A 32 kg welding gun hangs from a balancer's hook by a loop that straddles it. We need that loop, 150 a year. Datum: the pivot axis through the gun's sides, near its centre of mass.

The legs stand 148 mm apart between centres, one 73 mm and the other 75 mm from the gun's mid-plane. Each ends at a steel pivot piece with a flat, 7 mm from the pivot axis, to which it is welded. The gun turns about the pivots inside the loop: its rear end swings on a 525 mm radius, and its air fittings stick out 64.4 mm from the mid-plane on the 73 mm side. The hook may sit up to 850 mm above the pivots, and should find the middle by itself so that the gun hangs level. Allow for jerks of twice the weight. Steel brackets are welded to one leg later, and the loop is painted.

One bent rod makes the whole loop, with no joint between its two ends. It is 10 mm across: on the tight side that leaves 73 − 5 − 64.4 = 3.6 mm beside the air fittings, and a thicker rod would eat into it.

The top is a point, not a bow. Bends of 45°, 90° and 45° bring both legs to a peak, and the hook slides into it. At worst each leg's 157 N bends the peak over half the span: 157 N × 74 mm / 98 mm³ = 118 MPa in a straight bar. On the inside of so tight a bend it is 1.23 times as much, 145 MPa, or 290 MPa in a jerk. S355 yields at 355 MPa, so it carries that, and it welds well.

The legs keep their full width to about 730 mm above the pivots, well past the gun's 525 mm swing, and the hook sits just under 800 mm up. All bends have a 20 mm radius and lie in one plane. The ends are cut square for the pivot pieces' flats.

The model, in build123d:

```python
"""Bail. It lies flat: the origin is on the pivot axis, in line with one leg; x runs up the legs and y across to the other."""

import math
from build123d import *

BAIL_D, BAIL_SPAN, BAIL_LEG, BAIL_R = 10, 148, 737, 20
EYE_FLAT = 7


def bent_path(start, heading, runs, radius):
    """A flat centre line from straights and bends (length, degrees to the left)."""
    here, way, edges = Vector(*start), Vector(*heading), []
    for length, turn in runs:
        edges.append(Edge.make_line(here, here + way * length))
        here += way * length
        if turn:
            centre = here + way.rotate(Axis.Z, math.copysign(90, turn)) * radius
            spots = [centre + (here - centre).rotate(Axis.Z, turn * share) for share in (0, 0.5, 1)]
            edges.append(Edge.make_three_point_arc(*spots))
            here, way = spots[-1], way.rotate(Axis.Z, turn)
    return Wire(edges)


def swept(path, d, bore=0):
    """Adds a rod or tube along a centre line."""
    end = Plane(origin=path @ 0, z_dir=path % 0)
    sweep(Face(Wire.make_circle(d / 2, end), [Wire.make_circle(bore / 2, end)] if bore else []), path)


BAIL_CUT = BAIL_R * math.tan(math.radians(22.5))
BAIL_SLOPE = BAIL_SPAN / math.sqrt(2) - BAIL_CUT - BAIL_R
BAIL_RUNS = [(BAIL_LEG - EYE_FLAT - BAIL_CUT, 45), (BAIL_SLOPE, 90), (BAIL_SLOPE, 45), (BAIL_LEG - EYE_FLAT - BAIL_CUT, 0)]

with BuildPart() as bail:
    swept(bent_path((EYE_FLAT, 0), (1, 0), BAIL_RUNS, BAIL_R), BAIL_D)

result = bail.part
```
